This tray carries the power board and two radios over the camera of a survey drone. X is measured aft from the nose, Y from the centre line, in mm. It lies between side walls with inner faces at Y ±30 and between formers at X 455 and 688; the walls have slots 12.2 × 3.2 at X 480, 591 and 660. The board stands on six M3 posts, 5.5 across flats, at X 537, 591 and 637, Y ±24. Pushing in a wing's power plug puts 40 N on the board at X 591, Y ±11. Two battery leads, 5.4 thick, come up at X 540, Y ±5.5, and signal leads go down between X 645 and 670, within 18 of the middle. The radios, 32 × 22 and 30 × 18, are taped side by side at the front end. The board sheds heat to the air below. Make 600 a year.

The plug's force should reach the walls by the shortest way. The middle posts stand at the same X as the middle wall slots, so I leave a cross strip 14 mm wide there, with its tabs in those slots. Of 40 N on one plug the near post takes 29 N, 6 mm from the wall. That is about 0.16 N·m on 10.6 × 3 mm of wood beside the screw's hole: 10 MPa. Birch plywood of 3 mm, cut by laser, is enough if its face grain runs from wall to wall: that way it bears some 60 MPa. With the grain along the tray the strip would break at about 10 MPa, so the drawing for the laser must show the grain. The rails are then weak along their length, but they are glued to the walls.

Most of the rest is open for leads and air. The windows are 48 mm wide and leave 6 mm rails along the walls. Round the battery leads the opening narrows to 34 mm, which leaves land for the two front posts. The first 36 mm stay solid as a bed for the radios.

The part in CadQuery (millimetres):

```python
"""Avionics tray."""

import cadquery as cq

PLY = 3
M3_CLEAR = 3.4
FORMER_X = (452, 688)
BOX_Y = 30
TAB = 12
TRAY_TABS = (480, 591, 660)
POWER_X = 587
XT60_X = 4
POWER_HOLES = [(x, y) for x in (-50, XT60_X, 50) for y in (-24, 24)]  # the middle pair of posts takes the force on the wings' power plugs

tabs = (
    cq.Workplane("XY")
    .pushPoints([(x, 0) for x in TRAY_TABS])
    .rect(TAB, 2 * (BOX_Y + PLY))
    .extrude(PLY)
)

tray = (
    cq.Workplane("XY")
    .box(FORMER_X[1] - FORMER_X[0] - PLY, 2 * BOX_Y, PLY, centered=(False, True, False))
    .translate((FORMER_X[0] + PLY, 0, 0))
    .union(tabs)
    .pushPoints([(POWER_X + x, y) for x, y in POWER_HOLES])
    .circle(M3_CLEAR / 2)
    .cutThruAll()
)

for x, length, width in ((510, 38, 48), (538, 30, 34), (POWER_X + XT60_X - 23, 32, 48), (POWER_X + XT60_X + 23, 32, 48), (FORMER_X[1] - 24, 36, 48)):  # ways for leads and air
    window = (
        cq.Workplane("XY")
        .box(length, width, PLY, centered=(True, True, False))
        .edges("|Z")
        .fillet(4)
        .translate((x, 0, 0))
    )
    tray = tray.cut(window)

result = tray
```
